Design the arm between the throttle pad and its spring rod. Zero is the pivot axis on the arm's mid-plane, at rest; coordinates are (rearward, up along the pad's face).

- The pad's back is 25 mm in front of the pivot. M5 screws: 2 mm right of mid-plane, at 206 and 224 up.
- The rod's 7.8 mm tongue (nose radius 7 mm) is pinned at (9.1, 49). A 14 mm block follows 11 mm behind the pin. The 6 mm pin has an 11 mm head and clip, 20 mm apart.
- Two flanged bushes carry the arm: 12 mm outside, 30 mm over 1 mm flanges.
- An 18 mm sleeved shaft at (51.5, 11.4) limits travel to 13° rearward and stops the return.
- Magnets of 5 × 3 mm sit in the left side at (25.5, 5.2) and (21.7, 14.4), faces 9.6 mm from mid-plane.

A stamp is 300 N at the pad, on the stop. Yearly need 400, used indoors.

The pad sits in front of the pivot and the rod's pin behind it, so the arm rises almost straight from the hub and then cranks forward to the pad's plane. I mill it from 6061-T6 plate, which gives this shape without a die, and anodise it.

On the stop, a 300 N stamp presses the sleeve with about (300 × 215) / 53 = 1.2 kN, before the spring takes its share. The fork's upper jaw takes that, and its lower jaw meets the same sleeve at rest.

The pin is low, so its 8 mm slot opens to the rear just above the foot. Flats 19.8 mm apart seat the pin's head and clip. Width grows from 20 mm at the foot to 30 mm at the pad. A 17 mm window between 141 and 190 mm up, a front pocket and two grooves take out weight, with corners rounded for the cutter.

Each magnet has a hole 3.4 mm deep, so it lies 0.4 mm below the surface.

The part in FreeCAD (millimetres):

```python
"""Throttle arm."""

import FreeCAD as App
import Part
from FreeCAD import Vector
from math import acos, atan2, cos, degrees, dist, radians, sin, tan


def turned(point, angle):
    c, s = cos(radians(angle)), sin(radians(angle))
    return (point[0] * c - point[1] * s, point[0] * s + point[1] * c)


def polar(length, angle, start=(0, 0)):
    return (start[0] + length * cos(radians(angle)), start[1] + length * sin(radians(angle)))


def heading(a, b):
    return degrees(atan2(b[1] - a[1], b[0] - a[0]))


SLEEVE_D = 18
BUSH_OD = 12
LEAN, HUB_R, HUB_W = 7, 10, 28
FOOT_W, HEAD_W, TAPER_FROM, TAPER_TO, ARM_TOP = 20, 30, 32, 160, 240
ARM_EDGE, EDGE_FROM = 1, 13  # the chamfer round both sides, and the radius at which it runs out beside the hub
JAW_R, JAW_T, JAW_LAND = 10, 5.5, 3  # a fork round the stop sleeve: its throat and upper jaw
REST_SLOPE, REST_LAND, REST_TIP = 30, 7, 1.5  # its lower jaw
WINDOW_W, WINDOW_R, WINDOW_TOP, SILL = 17, 4.5, 190, 10
POCKET_W, POCKET_R, POCKET_DEEP = 15, 3.5, 8
GROOVE_W, GROOVE_X, GROOVE_FROM, GROOVE_DEEP = 5.5, 4.25, 3, 4
PIN_HOLE, PIN_SPAN, PIN_SEAT_W = 6, 19.8, 13
SLOT_W, SLOT_D, SLOT_RUN, SLOT_ROOM = 8, 45, 60, 1  # for a clevis tongue, with room at its nose
MAGNET_D = 5
MAGNET_DEEP = 3.4
MAGNET_R, MAGNET_SPREAD, SENSOR_ANGLE = 26, 11, 9  # one north and one south pole out: +-64 mT over the stroke
PAD_PITCH = 18
CLEVIS_BLOCK = 14

# Throttle
SIDE, TRAVEL, STOP, PIN = -1, 13, (52.5, 5), (15, 47.5)
RAKE, KNEE_Y, KNEE_R, FACE = 8.5, 1.5, 200, -25
FRONT = (-25, 165, 20)
BACK = ((-12, ARM_TOP, 5), (-8, 168, 60), (19, 102, 70), (19, 68, 15), (14, 58, 7), (17, 48, 8), (17, 33, 7))
WINDOW_FROM, POCKET, GROOVE_TO = 141, (65, 96), 39
SLOT_RISE, SLOT_WAY, PAD_AT = 26, 26, (2, 215)

SHIN = polar(HUB_R, 180 - RAKE)
KNEE = polar((KNEE_Y - SHIN[0]) / sin(radians(RAKE)), 90 - RAKE, SHIN)

X = Vector(1, 0, 0)
side_plane = App.Placement(Vector(), App.Rotation(Vector(1, 1, 1), 120))  # drawn in y and z, facing +x
front_plane = App.Placement(Vector(), App.Rotation(X, 90))  # drawn in x and z, facing -y


def rounded(corners):
    """The edges of a closed polygon of (u, v, radius) corners; the last edge runs back to the first corner."""
    bends = []
    for before, (u, v, radius), after in zip(corners[-1:] + corners[:-1], corners, corners[1:] + corners[:1]):
        corner = Vector(u, v, 0)
        back = (Vector(before[0], before[1], 0) - corner).normalize()
        on = (Vector(after[0], after[1], 0) - corner).normalize()
        half_angle = back.getAngle(on) / 2
        trim = radius / tan(half_angle)
        middle = corner + (back + on).normalize() * (radius / sin(half_angle) - radius)
        bends.append((corner + back * trim, middle, corner + on * trim))
    edges = []
    for corner, bend, following in zip(corners, bends, bends[1:] + bends[:1]):
        if corner[2]:
            edges.append(Part.Arc(*bend).toShape())
        edges.append(Part.LineSegment(bend[2], following[0]).toShape())
    return edges


def rounded_rect(width, height, radius):
    u, v = width / 2, height / 2
    return rounded([(-u, -v, radius), (u, -v, radius), (u, v, radius), (-u, v, radius)])


def slot_outline(length, width):
    u, r = (length - width) / 2, width / 2
    a, b, c, d = Vector(-u, -r, 0), Vector(u, -r, 0), Vector(u, r, 0), Vector(-u, r, 0)
    return [
        Part.LineSegment(a, b).toShape(),
        Part.Arc(b, Vector(u + r, 0, 0), c).toShape(),
        Part.LineSegment(c, d).toShape(),
        Part.Arc(d, Vector(-u - r, 0, 0), a).toShape(),
    ]


def prism(edges, plane, at, pull, angle=0):
    """An outline laid at a point of a plane, turned there, and extruded along pull."""
    face = Part.Face(Part.Wire(edges))
    face.Placement = plane.multiply(App.Placement(at, App.Rotation(Vector(0, 0, 1), angle)))
    return face.extrude(pull)


def fork():
    """The corners of two jaws round the stop sleeve: the upper meets it at full travel, the lower at rest."""
    reach, way, r = dist((0, 0), STOP), heading((0, 0), STOP) + LEAN, SLEEVE_D / 2
    throat, touch = reach - JAW_R, polar(r, -90 - REST_SLOPE, (reach, 0))
    upper = (reach + JAW_LAND, r + JAW_T, 2), (reach + JAW_LAND, r, REST_TIP), (throat, r, JAW_R)
    lower = (
        (*polar((throat - touch[0]) / cos(radians(REST_SLOPE)), -REST_SLOPE, touch), JAW_R),
        (*polar(REST_LAND, -REST_SLOPE, touch), REST_TIP),
    )
    return [(*turned(c, way + TRAVEL), c[2]) for c in upper] + [(*turned(c, way), c[2]) for c in lower]


def arm_profile():
    jaws = fork()
    tip = jaws[-1][:2]
    heel = polar(HUB_R, heading((0, 0), tip) - degrees(acos(HUB_R / dist((0, 0), tip))))
    corners = [(*SHIN, 0), (*KNEE, KNEE_R), FRONT, (FACE, ARM_TOP, 2), *BACK, *jaws, (*heel, 0)]
    hub_arc = Part.Arc(Vector(*heel, 0), Vector(*polar(HUB_R, -135), 0), Vector(*SHIN, 0))  # round the hub
    return rounded(corners)[:-1] + [hub_arc.toShape()]


def window_front():
    """The front face at the foot of the window, on the straight run above the knee."""
    return KNEE[0] + (FRONT[0] - KNEE[0]) * (WINDOW_FROM - KNEE[1]) / (FRONT[1] - KNEE[1])


# the sloping front face above the hub
shin_plane = App.Placement(Vector(0, *SHIN), App.Rotation(X, 90 - RAKE))
shin_normal = Vector(0, *polar(1, 180 - RAKE))

# the arm, tapered from head to foot
half = [(FOOT_W / 2, -EDGE_FROM), (FOOT_W / 2, TAPER_FROM), (HEAD_W / 2, TAPER_TO), (HEAD_W / 2, ARM_TOP)]
outline = half + [(-x, z) for x, z in half[::-1]]
taper = Part.Face(Part.makePolygon([Vector(x, ARM_TOP, z) for x, z in outline + outline[:1]]))
taper = taper.extrude(Vector(0, -2 * ARM_TOP, 0))
blank = prism(arm_profile(), side_plane, Vector(0, 0, -HEAD_W / 2), X * HEAD_W)
arm = blank.common(taper)
sides = [f for f in arm.Faces if abs(f.normalAt(0, 0).x) > 0.9]
edges = [e for side in sides for e in side.Edges]
rim = [e for e in edges if sum(e.isSame(other) for other in edges) == 1]
arm = arm.makeChamfer(ARM_EDGE, rim)

# the hub
foot = blank.common(Part.makeCylinder(EDGE_FROM, FOOT_W, Vector(-FOOT_W / 2, 0, 0), X))
hub = Part.makeCylinder(HUB_R, HUB_W, Vector(-HUB_W / 2, 0, 0), X)
bore = Part.makeCylinder(BUSH_OD / 2, 2 * HUB_W, Vector(-HUB_W, 0, 0), X)
arm = arm.fuse(foot).fuse(hub).cut(bore)

# the window and its sloping sill
window_outline = rounded_rect(WINDOW_W, WINDOW_TOP - WINDOW_FROM, WINDOW_R)
window_z = (WINDOW_FROM + WINDOW_TOP) / 2
window = prism(window_outline, front_plane, Vector(0, window_z, -ARM_TOP), Vector(0, -2 * ARM_TOP, 0))
sill = prism(
    window_outline,
    front_plane,
    Vector(0, window_z, -(window_front() + SILL)),
    Vector(0, -1, -1).normalize() * (2 * SILL),
)
arm = arm.cut(window).cut(sill)

# the pocket and grooves in the shin
pocket = prism(
    rounded_rect(POCKET_W, POCKET[1] - POCKET[0], POCKET_R),
    shin_plane,
    Vector(0, sum(POCKET) / 2, -POCKET_DEEP),
    shin_normal * (3 * POCKET_DEEP),
)
arm = arm.cut(pocket)
for x in (-GROOVE_X, GROOVE_X):
    groove = prism(
        slot_outline(GROOVE_TO - GROOVE_FROM, GROOVE_W),
        shin_plane,
        Vector(x, (GROOVE_FROM + GROOVE_TO) / 2, -GROOVE_DEEP),
        shin_normal * (2 * GROOVE_DEEP),
        90,
    )
    arm = arm.cut(groove)

# a reamed hole, a seat on each side that is open toward the rod, and a slot for the rod's tongue
pin = turned(PIN, LEAN)
slot_at = polar((SLOT_D - CLEVIS_BLOCK) / 2 - SLOT_ROOM, SLOT_RISE, pin)
for x in (PIN_SPAN / 2, -PIN_SPAN / 2 - HUB_R):
    seat = prism(
        slot_outline(2 * HUB_R + PIN_SEAT_W, PIN_SEAT_W),
        side_plane,
        Vector(pin[0] + HUB_R, pin[1], x),
        X * HUB_R,
    )
    arm = arm.cut(seat)
pin_hole = Part.makeCylinder(PIN_HOLE / 2, HEAD_W, Vector(-HEAD_W / 2, *pin), X)
slot = prism(
    slot_outline(SLOT_RUN + SLOT_D, SLOT_D),
    side_plane,
    Vector(*polar(SLOT_RUN / 2, SLOT_WAY, slot_at), -SLOT_W / 2),
    X * SLOT_W,
    SLOT_WAY,
)
arm = arm.cut(pin_hole).cut(slot)

for s in (-1, 1):
    pad_hole = Part.makeCylinder(
        5 / 2,  # M5
        2 * ARM_TOP,
        Vector(PAD_AT[0], ARM_TOP, PAD_AT[1] + s * PAD_PITCH / 2),
        Vector(0, -1, 0),
    )
    magnet = Part.makeCylinder(
        MAGNET_D / 2 + 0.05,
        MAGNET_DEEP,
        Vector(SIDE * FOOT_W / 2, *polar(MAGNET_R, SENSOR_ANGLE + LEAN + TRAVEL / 2 + s * MAGNET_SPREAD)),
        Vector(-SIDE, 0, 0),
    )
    arm = arm.cut(pad_hole).cut(magnet)

result = arm.removeSplitter()
Part.show(result)
```
